Please design a housing for a satellite positioning module at the tail of a quadcopter, 300 a year.

The module is 18 x 18 x 6.2 mm and weighs 5 g. Its upper face is the antenna and needs open sky. A plug 9 mm wide and 3 mm high sticks out 1.9 mm from its front edge.

The housing sits in a soft fork. Coordinates start midway between the craft's rear posts, on the floor plate, with y forward and z up. The fork's inner faces are 32 mm apart, and its cross-piece ends at y -15.5, closing the front. On each side, M2 screws come in at y -19 and -29, z 5, and reach 3 mm past the fork's inner face. They will be undone for repairs.

It is outdoors and gets hit in tail-first landings.

The fork already closes the front, so the module can slide in from there and needs no lid. I print the tray in PETG, standing on its rear edge so that the pocket opens upward on the printer.

Outside it is 32 mm wide, 23 mm long and 9.5 mm high, with the rear corners cut off by 4.5 mm to glance off obstacles. The pocket is 18.6 mm wide and 6.5 mm high, which gives the module 0.3 mm play at each side. Its floor is 1.2 mm thick, and 2.7 mm stands behind it where the knocks come.

A window of 16.4 x 16.4 mm in the roof opens the antenna to the sky and leaves a lip of 0.8 mm to hold the module down.

Threads cut in plastic would wear out with repairs. Each side has two 3 mm holes, 5 mm deep, for heat-set M2 inserts. The sides are 6.7 mm thick, so 1.7 mm remains behind each hole.

CAD program (build123d, mm):

```python
"""Satellite tray. The module slides in from the front and looks up through the window."""

from build123d import *

FORK_BACK = -15.5
TRAY_HALF, TRAY_END, TRAY_H, TRAY_FLOOR, TRAY_WINDOW = 16, -38.5, 9.5, 1.2, 16.4
TRAY_SCREWS, TRAY_SCREW_Z = (-19, -29), 5
PRINT_PLAY = 0.3
GPS, GPS_H, GPS_Y = 18, 6.2, -26.5


def mirrored(right):
    """A whole outline from its right half, which runs from tail to nose."""
    return [*right, *((-p[0], *p[1:]) for p in reversed(right) if p[0])]


with BuildPart() as tray:
    with BuildSketch():
        Polygon(*mirrored([(TRAY_HALF - 4.5, TRAY_END), (TRAY_HALF, TRAY_END + 4.5), (TRAY_HALF, FORK_BACK)]), align=None)
    extrude(amount=TRAY_H)
    with Locations((0, GPS_Y - GPS / 2 - PRINT_PLAY, TRAY_FLOOR)):
        Box(GPS + 2 * PRINT_PLAY, 25, GPS_H + PRINT_PLAY, align=(Align.CENTER, Align.MIN, Align.MIN), mode=Mode.SUBTRACT)
    with BuildSketch(Plane.XY.offset(TRAY_H)):
        with Locations((0, GPS_Y)):
            Rectangle(TRAY_WINDOW, TRAY_WINDOW)
            with PolarLocations(TRAY_WINDOW * 0.7, 4, 45):
                SlotOverall(3.6, 1.2)  # corner reliefs
    extrude(amount=TRAY_FLOOR + GPS_H - TRAY_H, mode=Mode.SUBTRACT)
    with Locations(*(Location((side * TRAY_HALF, y, TRAY_SCREW_Z), (0, side * 90, 0)) for y in TRAY_SCREWS for side in (1, -1))):
        Hole(1.5, 5)  # M2 heat-set inserts

result = tray.part
```
